Please design the lever that works a robot's elbow through a push rod. Datum: the drive's axis is z; the rod joint lies at x = -170.

- Gear wheel: its flat end meets the crank at z = -105. Eight M10 screws come through it on an 84 mm circle, with an 8 mm dowel at 42 mm radius. A 60 mm sleeve stands 12 mm out of it for centring.
- Bearing carrier: a fixed ring of 116 mm bore surrounds the crank from z = -111 to -70.
- Rod: its joint is centred at z = 22, on a 25 mm pin that is pressed in from z = 3 to -34.
- End stops: 32 mm rubber buffers, centred at z = -43, meet the flanks 115 and 76 mm from the axis.

The rod pushes and pulls with up to 22 kN, at up to 60° from square to the crank. Indoors; 1,000 a year.

The rod runs 65 mm to the side of the buffers' plane, so the crank is bent sideways as well as turned. That decides its section.

At 60°, 19 kN of the rod's force acts along the crank. Times 65 mm, that is 1,240 N m. Just inside the pin boss the web is about 75 mm wide and 34 thick, which gives some 105 MPa in bending and pull, and 33 MPa in twist. Ductile iron carries that, and it can be sand cast with hub, web and boss in one piece.

The 34 mm web also backs the 32 mm buffers, all but its rounded edges.

The hub is 110 mm across where it enters the 116 mm ring, so it passes with 3 mm all round. A 60 mm bore runs right through and takes the sleeve. The M10 threads then have about 7 mm of iron on either side.

Both ends are milled. The pin's boss rises to z = 3, which gives the pin its full 37 mm of grip.

CAD program (OpenSCAD, mm):

```openscad
/* Crank. */

$fn = 192;
eps = 0.01;

CRANK_R = 170;
DRAFT = 2;
LEAD = 0.5;
PITCH = 1.5;                    // M10
WHEEL_BOLTS = [8, 84, 22.5];    // count, pitch circle diameter, first angle
WHEEL_DOWEL = [0, 42];
WHEEL_BORE = 60;
CRANK_HUB = [-105, -23];
CRANK_WEB = [-60, -26];
CRANK_BOSS = [30, 3];           // radius, top
CRANK_OUTLINE = [[0, 0, 60], [-CRANK_R, 0, 32]];

// Half section of a drafted disc, its far edge rounded.
module half_section(r, h, draft, edge) {
    x = r - (h - edge) * tan(draft) - edge / cos(draft);
    steps = 16;
    rim = edge > 0
        ? [for (k = [0:steps])
            let (a = draft + k * (90 - draft) / steps)
            [x + edge * cos(a), h - edge + edge * sin(a)]]
        : [[r - h * tan(draft), h]];
    polygon(concat([[0, 0], [r, 0]], rim, [[0, h]]));
}

// An outline drawn from z0 to z1 with draft, its far edge rounded.
module mound(discs, z0, z1, draft = DRAFT, edge = 0) {
    translate([0, 0, z0])
        mirror([0, 0, z1 < z0 ? 1 : 0])
            hull()
                for (d = discs)
                    translate([d[0], d[1], 0])
                        rotate_extrude()
                            half_section(d[2], abs(z1 - z0), draft, edge);
}

// A hole up from its mouth at z = 0, with a 45 degree lead.
module hole(d, depth, lead = 0) {
    translate([0, 0, -eps]) {
        cylinder(d = d, h = depth + eps);
        if (lead > 0)
            cylinder(r1 = d / 2 + lead + eps, r2 = d / 2, h = lead + eps);
    }
}

// A blind tapped hole: the thread, and the tap drill beyond it.
module tapped(size, depth) {
    hole(size, depth);
    hole(size - PITCH, depth + 2 * PITCH);
}

module crank_skin() {
    middle = (CRANK_WEB[0] + CRANK_WEB[1]) / 2;
    for (z = CRANK_WEB)
        mound(CRANK_OUTLINE, middle, z, edge = 3);
    mound([[0, 0, 55.5]], middle, CRANK_HUB[0], draft = 1);
    mound([[0, 0, 54]], middle, CRANK_HUB[1], draft = 1, edge = 2);
    mound([[-CRANK_R, 0, CRANK_BOSS[0] - 2]], middle, CRANK_BOSS[1]);
}

difference() {
    crank_skin();

    translate([0, 0, CRANK_HUB[0]]) {
        hole(WHEEL_BORE, CRANK_HUB[1] - CRANK_HUB[0] + eps, lead = 1);
        for (k = [0:WHEEL_BOLTS[0] - 1])
            rotate(WHEEL_BOLTS[2] + k * 360 / WHEEL_BOLTS[0])
                translate([WHEEL_BOLTS[1] / 2, 0, 0])
                    tapped(10, 22);
        translate(WHEEL_DOWEL)
            hole(8, 11, lead = LEAD);
    }

    // crank pin
    translate([-CRANK_R, 0, CRANK_BOSS[1]])
        mirror([0, 0, 1])
            hole(25, CRANK_BOSS[1] - CRANK_WEB[0] + eps, lead = LEAD);
}
```
